This is the fixed ring of a sealed ball bearing that swivels in its housing. Take the ball plane as datum.

- Inside: nine 7.938 mm balls on a 39 mm pitch circle, over an inner raceway 31.05 mm across at its bottom; radial play 0.02 mm.
- Outside: a spherical seat of 51.99 mm, with a grease groove from 2.6 to 5.6 mm in front. The ring goes in edgewise through 20 mm slots, which reach 28.25 mm from the axis and stay open behind the ball plane.
- Each side: a seal plate seats at 6.3 mm. It goes in 46.4 mm across, then its rim is flared to 47.6 mm, 1.1 mm high. A turning disc of 45.6 mm reaches in to 7.3 mm.
- A 1.5 × 4 mm spring pin must stop the ring in a slot if it creeps.

Load is 7.85 kN radial at rest and 1.57 kN thrust. We make 100,000 a year.

Rolling contact at 7.85 kN needs hard steel: 100Cr6, turned from tube, drilled while soft, hardened through, then ground and honed in the raceway.

The outside is a 52 mm sphere, 0.01 mm tight in its seat, and 17 mm wide, so it passes the 20 mm slots. The raceway's radius is 4.12 mm, or 0.52 of the ball's diameter, and its bottom is 46.95 mm across for the asked play. Shoulders of 44 mm stand 1.5 mm high and take the thrust.

On each side the mouth is 46.6 mm, which lets the seal plate in and leaves 0.5 mm round the turning disc. A groove of 47.6 mm, 1.1 mm wide, catches the flared rim.

The 1.5 mm grease hole sits 4.75 mm in front, under the seat's groove and clear of the raceway, with 0.8 mm of steel to the seal groove. The pin's hole is on the rear side, 2.3 mm deep and blind, so nothing leaks past the pin; 1.7 mm of it stands out into the slot.

The model, in OpenSCAD:

```openscad
// Outer ring.

$fn = 96;
RING_FN = 192;
eps = 1;

SPHERE_D = 52;
OUTER_W = 17;
MOUTH_D = 46.6;
BALL_D = 7.938;
PITCH_D = 39;
RACE_R = 4.12;
RADIAL_PLAY = 0.02;
SHOULDER_D = 44;
SEAL_AT = 6.3;
SEAL_GROOVE_W = 1.1;
SEAL_GROOVE_D = 47.6;
GREASE_D = 1.5;
GREASE_AT = 4.75;
PIN_D = 1.5;
PIN_AT = 4.4;
PIN_DEPTH = 2.3;
PIN_ANGLE = 6;  // turned so that it trails as the insert is loaded
RACE_OFFSET = RACE_R - BALL_D / 2 - RADIAL_PLAY / 4;
OUTER_RACE_AT = PITCH_D / 2 - RACE_OFFSET;

module half_profile() {
    groove_end = SEAL_AT + SEAL_GROOVE_W;
    intersection() {
        circle(d = SPHERE_D, $fn = RING_FN);
        polygon([
            [SHOULDER_D / 2, 0], [SPHERE_D, 0],
            [SPHERE_D, OUTER_W / 2], [MOUTH_D / 2, OUTER_W / 2],
            [MOUTH_D / 2, groove_end], [SEAL_GROOVE_D / 2, groove_end],
            [SEAL_GROOVE_D / 2, SEAL_AT], [SHOULDER_D / 2, SEAL_AT]
        ]);
    }
}

module profile() {
    difference() {
        union() {
            half_profile();
            mirror([0, 1]) half_profile();
        }
        translate([OUTER_RACE_AT, 0]) circle(RACE_R);
    }
}

// Blind hole down along -z from the origin, open at the top
module hole(d, depth) {
    translate([0, 0, -depth]) cylinder(d = d, h = depth + eps);
}

difference() {
    rotate_extrude($fn = RING_FN) profile();

    translate([0, SPHERE_D / 2, GREASE_AT])
        rotate([-90, 0, 0])
            hole(GREASE_D, BALL_D);

    // blind, so that nothing passes the seals through the pin
    rotate([0, 0, PIN_ANGLE])
        translate([sqrt(pow(SPHERE_D, 2) / 4 - pow(PIN_AT, 2)), 0, -PIN_AT])
            rotate([0, 90, 0])
                hole(PIN_D, PIN_DEPTH);
}
```
